Two hinges with two leaves each join a floor scrubber's hollow plastic lid to its tank, and 6,000 leaves are needed a year. From the axis of the 6 mm steel hinge pin as datum, each leaf reaches into a 6 mm gap between lid and tank, centred on that axis, to two M5 threaded inserts 36 mm away and 19 mm apart along the pin; the two leaves of one hinge share 76.4 mm between the pin's head and its clip, and no screw head may stand out of the gap. The lid weighs about 4 kg, a careless pull on it can put 100 N across each hinge, and water with detergent runs over them.

A leaf is one constant section along its pin: a round knuckle with a flat tongue. That calls for an extrusion in 6063-T6, sawn to 37.6 mm, drilled and powder-coated. The bore is plugged for coating, as a coat of 0.06 to 0.1 mm on its wall would take 0.12 to 0.2 mm of the pin's 0.2 mm of play. One shape serves lid and tank, as the second leaf is the first turned over.

The tongue is 5.6 mm thick and fills the 6 mm gap but for 0.4 mm. It reaches 52 mm from the pin, well past the inserts. The knuckle is 12 mm across with a 6.2 mm bore, which leaves 2.9 mm of wall.

Countersunk M5 screws keep the heads inside the tongue. Their holes are 5.8 mm, as inserts in a plastic moulding are never quite in place.

A pull of 100 N at the pin bends the tongue with 3.6 N m at the screws. Even with the full width of both 11.2 mm heads taken out, 79 mm³ remains, and the stress is 45 MPa.

The part in build123d (millimetres):

```python
"""Lid hinge leaf."""

import math
from build123d import *

def sin(degrees):
    return math.sin(math.radians(degrees))


def tan(degrees):
    return math.tan(math.radians(degrees))


SIDES = (-1, 1)  # left, right
SEAM = 6  # between tanks and lid; the hinge leaves lie in it
LEAF_L, LEAF_W, LEAF_T = 38, 52, 5.6
LID_HINGE = (12, 6, 4, 9)
LEAF_GAPS = (0.8, 5)  # the first hinge of a pair locates; the second floats on a pin that is fast in one knuckle, as the mouldings' shrinkage scatters
LEAF_HOLES = [s * 9.5 - (LEAF_L + LEAF_GAPS[0] / 2) / 2 for s in SIDES]
LID_LEAF_SCREW = 36


def outline(*corners):
    """A flat face through corners (u, v) or (u, v, radius)."""
    if sum(a[0] * b[1] - a[1] * b[0] for a, b in zip(corners, (*corners[1:], corners[0]))) < 0:
        corners = corners[::-1]
    points, edges, ends = [Vector(*c[:2]) for c in corners], [], []
    for k, (corner, p) in enumerate(zip(corners, points)):
        a, b = (points[k - 1] - p).normalized(), (points[(k + 1) % len(points)] - p).normalized()
        r, half = corner[2] if len(corner) > 2 else 0, a.get_angle(b) / 2
        ends.append((p + a * (r / tan(half)), p + b * (r / tan(half)), p + (a + b).normalized() * (r / sin(half) - r) if r else None))
    for k, (start, end, middle) in enumerate(ends):
        if (start - ends[k - 1][1]).length > 1e-6:
            edges.append(Edge.make_line(ends[k - 1][1], start))
        if middle is not None:
            edges.append(Edge.make_three_point_arc(start, middle, end))
    return Face(Wire(edges))


def lengthwise(face, x0, x1):
    """A rear view (y, z) drawn out from x0 to x1."""
    return Solid.extrude(Plane.YZ.offset(x0) * face, (x1 - x0, 0, 0))


def turned(*corners):
    """Corners (r, z) revolved about z."""
    return Solid.revolve(Plane.XZ * outline(*corners), 360, Axis.Z)


def rod(d, start, end):
    start, end = Vector(start), Vector(end)
    return Solid.make_cylinder(d / 2, (end - start).length, Plane(start, z_dir=end - start))


def bores(places, d, depth):
    """Tools for holes that start just above each place and go down its z axis."""
    return [place * rod(d, (0, 0, 1), (0, 0, -depth)) for place in places]


def countersinks(places, d, head):
    return [place * turned((0, 2), (head / 2 + 2, 2), (d / 2, (d - head) / 2), (0, (d - head) / 2)) for place in places]


def leaf_screws(places, v):
    return [place * Pos(u, v, LEAF_T - SEAM / 2) for place in places for u in LEAF_HOLES]


def hinge_section(knuckle, *_):
    """The extruded section (y, z): a knuckle and its leaf."""
    with BuildSketch() as section:
        Circle(knuckle / 2)
        add(outline((0, -SEAM / 2), (LEAF_W, -SEAM / 2, 1), (LEAF_W, LEAF_T - SEAM / 2, 1), (0, LEAF_T - SEAM / 2)))
    return section.face()


LEAF_X, PIN_PLAY, LEAF_HOLE, LEAF_SINK = (-LEAF_L, -LEAF_GAPS[0] / 2), 0.2, 5.8, 11.2  # the holes are ISO 273 coarse


def hinge_leaf(screw, knuckle, pin, *_):
    with BuildPart() as leaf:
        add(lengthwise(hinge_section(knuckle), *LEAF_X))
        Cylinder((pin + PIN_PLAY) / 2, 3 * LEAF_L, rotation=(0, 90, 0), mode=Mode.SUBTRACT)
        holes = leaf_screws([Location()], screw)
        add(bores(holes, LEAF_HOLE, LEAF_T + 1) + countersinks(holes, LEAF_HOLE, LEAF_SINK), mode=Mode.SUBTRACT)
    return leaf.part


result = hinge_leaf(LID_LEAF_SCREW, *LID_HINGE)
```
